- Makes up the 80 mm stator core of a servo motor with twelve coils, one on each tooth.
- Rotor: 96.6 mm outside, eight poles, 3,200 rpm.
- Housing: aluminium with a 160 mm bore. The core must stay tight in it at 110 °C. The bore outgrows the core by 0.0018 mm per kelvin from 20 °C.
- A 3.5 mm dog point reaches in to 77.8 mm from the axis, in line with a tooth, and sets the angle.
- End insulators have 2.9 mm pegs at 74.3 mm from the axis, one on each tooth's centre line.
- Each coil has 32 turns of two wires, 1.14 mm over the enamel, wound by a needle that needs a 3.5 mm lane.
- Peak torque on the core: 50 N m.
- Yearly number: 480,000.

With 480,000 sheets a year, slots, bore and holes are punched in turn and the ring is blanked last. The stock is 0.5 mm M400-50A with bonding varnish.

The bore is 98 mm, which leaves a running gap of 0.7 mm. The outside is 160.25 mm. At 110 °C the housing has grown away by 0.16 mm, and about 0.09 mm of grip is left.

The teeth are 15 mm wide. The ring behind the slots is 8.2 mm at its thinnest, more than half a tooth, since a tooth's flux splits two ways there. The slot mouths are 3.5 mm for the needle.

Twelve 3 mm holes take stacking pins first and the insulators' pegs afterwards. A notch 3.8 mm wide takes the dog point, with 0.5 mm left under its tip.

CAD program (build123d, mm):

```python
"""Stator lamination."""

import math
from build123d import *

SHEET = 0.5
SLOTS, STATOR_D, STATOR_BORE = 12, 160, 98
STATOR_TIGHT = 0.25
TOOTH_W, SHOE_AT, YOKE_AT, SLOT_MOUTH = 15, 51, 69.5, 3.5
DOG_D = 3.5
DOG_PLAY = 0.3
NOTCH_DEPTH = 2.7
DOG_ANGLE = 315
TOOTH_ANGLES = [360 / SLOTS * (k + 0.5) for k in range(SLOTS)]
PEG_AT = 74.3
PEG_HOLE = 3


def turn(point, angle):
    """The point (x, y), turned about the axis."""
    c, s = math.cos(math.radians(angle)), math.sin(math.radians(angle))
    return (point[0] * c - point[1] * s, point[0] * s + point[1] * c)


def slope(angle):
    return math.tan(math.radians(angle))


def slot_corners(inset=0.0):
    """A winding slot whose middle lies on +x, from one lip of its mouth round to the other, drawn in by inset."""
    lean, flank, shoe, yoke = 180 / SLOTS, TOOTH_W / 2 + inset, SHOE_AT + inset, YOKE_AT - inset
    lip = shoe * slope(lean) - SLOT_MOUTH / 2 / math.cos(math.radians(lean))
    side = [turn(p, -lean) for p in ((shoe, lip), (shoe, flank), (yoke, flank))]
    return [*side, (yoke / math.cos(math.radians(lean)), 0), *[(x, -y) for x, y in reversed(side)]]


with BuildPart() as sheet:
    with BuildSketch():
        Circle((STATOR_D + STATOR_TIGHT) / 2)
        Circle(STATOR_BORE / 2, mode=Mode.SUBTRACT)
        with PolarLocations(0, SLOTS):
            Polygon((STATOR_BORE / 2 - 1, -SLOT_MOUTH / 2), *slot_corners(), (STATOR_BORE / 2 - 1, SLOT_MOUTH / 2), align=None, mode=Mode.SUBTRACT)
        with PolarLocations(STATOR_D / 2, 1, DOG_ANGLE):  # notch for the dog screw
            RectangleRounded(2 * NOTCH_DEPTH, DOG_D + DOG_PLAY, 0.4, mode=Mode.SUBTRACT)
        with PolarLocations(PEG_AT, SLOTS, TOOTH_ANGLES[0]):  # for the stacking pins, and then for the insulators' pegs
            Circle(PEG_HOLE / 2, mode=Mode.SUBTRACT)
    extrude(amount=SHEET)

result = sheet.part
```
